Needed: the pin on which a robot's swivel stop rocks. In a crash the rocker pushes on it sideways with about 150 kN.

Everything is measured inward from the outer face of the iron base. A reamed 25 mm hole runs through an outer cheek (0–22 mm), a slot (22–49) and into an inner cheek, to a depth of 78. The rocker in the slot is 25 mm thick, with a 25 mm reamed bore, and must swing freely by 36°.

The pin goes in from outside with the rocker held in place. It must not work loose, and must come out the same way after a crash, since nothing can reach it from behind. Dust, no lubrication; 400 a year.

The rocker loads the pin in double shear: 150,000 / (2 × 489) = 153 MPa on average. Bending is the harder load. If the cheeks bear only at the slot's edges, it is 75,000 × (13.5 − 6.25) / 1,527 = 356 MPa; if they bear evenly over 22 mm, it is 75,000 × (24.5 − 6.25) / 1,527 = 896 MPa, or 1,370 N m. The truth lies between. So the 42CrMo4 bar must be bought quenched and tempered, with a yield of 750 MPa at this size, and then turned. At the 25 mm the hole allows, it folds only at 750 × 24.96³ / 6 = 1,940 N m; soft bar, at some 400 MPa, would fold at 1,040.

Only the outer 21 mm are made to grip, at 25.06 mm for a press fit in the outer cheek. The rest is 24.96, so it slides through the rocker and into the inner cheek, and the rocker stays free. Pressing starts only for the last stretch. At 72 mm long the pin reaches 23 mm into the inner cheek, and a lead-in on its end finds that hole.

An M12 thread, 14 mm deep, takes a puller. Its drilling is 17.5 mm deep, 20.6 with the drill's point, and so stops before the first shear plane at 22 mm, and the loaded section stays solid. M8 would be too small to draw the pin: 0.06 mm of interference presses with about 190 MPa, a little less round the thread, and the pin holds with up to 0.12 × 190 × π × 25 × 20.5 = 37 kN, while an M8 screw bears 21 kN in grade 8.8 and 35 in 12.9. An M12 screw in grade 10.9 bears 70 kN. The pin is blackened.

The model, in FreeCAD:

```python
"""Stop pivot."""

import FreeCAD as App
import Part
from FreeCAD import Vector

LEAD_IN = 0.8
SLIP = 0.04
TIGHT = 0.06
PITCH = {3: 0.5, 4: 0.7, 5: 0.8, 6: 1, 8: 1.25, 10: 1.5, 12: 1.75, 16: 2, 20: 2.5}
STOP_CHEEK = 22
STOP_PIVOT_D = 25
STOP_PIVOT_L = 72


def turned(profile):
    points = [Vector(x, 0, z) for x, z in profile]
    face = Part.Face(Part.makePolygon(points + points[:1]))
    return face.revolve(Vector(0, 0, 0), Vector(0, 0, 1), 360)


def tapped(part, d, depth):
    pitch = PITCH[d]
    deep = depth + 2 * pitch
    thread = Part.makeCylinder(d / 2, depth + 0.5, Vector(0, 0, -depth))
    drill = Part.makeCylinder((d - pitch) / 2, deep, Vector(0, 0, -deep))
    return part.cut(thread).cut(drill)


def make_stop_pivot():
    """Pressed into the outer cheek; it slides through the rocker into the inner one, and is drawn by its thread"""
    r, journal, step = (STOP_PIVOT_D + TIGHT) / 2, (STOP_PIVOT_D - SLIP) / 2, 1 - STOP_CHEEK
    p = turned([(0, -STOP_PIVOT_L), (journal - LEAD_IN, -STOP_PIVOT_L), (journal, 2 - STOP_PIVOT_L), (journal, step - 0.5), (r, step), (r, -0.5), (r - 0.5, 0), (0, 0)])
    return tapped(p, 12, 14)  # for a puller; an M8 screw wouldn't surely overcome the press fit


result = make_stop_pivot()
Part.show(result)
```
